Milled flower leaves a vibrating tray and has to land in a cup on a very sensitive scale. A funnel bridges the drop. Heights are from the top of the cabinet floor, and everything is centred on the funnel's axis unless stated.

- The floor is 5 mm thick, with a round 55.1 mm hole to carry the funnel.
- The tray's lip is 68 mm up, 44 mm wide at its top, and ends 10 mm short of the axis. Two thumb screws free the tray from its feeder.
- The cup's rim is 88 mm down; its bore is 28 mm. The funnel must never touch it.
- A feeder's base, 6 mm high, starts 30 mm from the axis.
- Doses reach 2 g and 25 cm³; sticky flower must not lodge.
- Comes out by hand for washing. Food contact.
- 200 a year.

Sticky flower wants steep, smooth walls with no seam. A cone spun from 304 over a mandrel gives that, and the mandrel is affordable for 200 a year. The depth calls for anneals between stages.

The top is 74 mm inside, 15 mm wider than the tray on each side. The spout is 18 mm, so the stream has 5 mm to spare all round in the cup. Over 135 mm of height the wall stands only 12° off vertical, and it runs out into the spout without a ledge.

No fixing is needed. The cone's outside sits on the edge of the floor's hole and stops with the spout 85 mm down, 3 mm above the cup. Its top is 50 mm up, 18 mm under the tray. At the feeder's base the 1 mm wall still clears by about a millimetre. To wash it, take the tray off first: the spout has to rise 85 mm to leave the floor, and the tray's lip allows only 18. Then lift the funnel out.

CAD program (FreeCAD, mm):

```python
"""Feed funnel."""

import math

import FreeCAD as App
import Part
from FreeCAD import Vector

FEED_FUNNEL = (18, 38, 135, 1)


def turned(profile):
    """A solid of revolution about z through (radius, z) corners."""
    points = [Vector(r, 0, z) for r, z in profile]
    face = Part.Face(Part.makePolygon(points + points[:1]))
    return face.revolve(Vector(0, 0, 0), Vector(0, 0, 1), 360)


def spun(bore, large, height, thick):
    """A spun cone that stands on its small end; the wall runs out into the bore without a ledge."""
    run = large - thick - bore / 2
    rise = height - thick
    slant = math.hypot(run, rise)
    return turned([
        (bore / 2, 0),
        (bore / 2 + thick * (slant - run) / rise, 0),
        (large - thick + thick * rise / slant, height - thick * run / slant),
        (large - thick, height),
        (bore / 2, thick),
    ])


def make_feed_funnel():
    """Hangs in the cabinet's floor; it catches all that leaves the tray, and its spout ends 3 over the cup without touching it. z = 0 is the spout's end, 85 under the floor's top."""
    return spun(*FEED_FUNNEL)


result = make_feed_funnel()
Part.show(result)
```
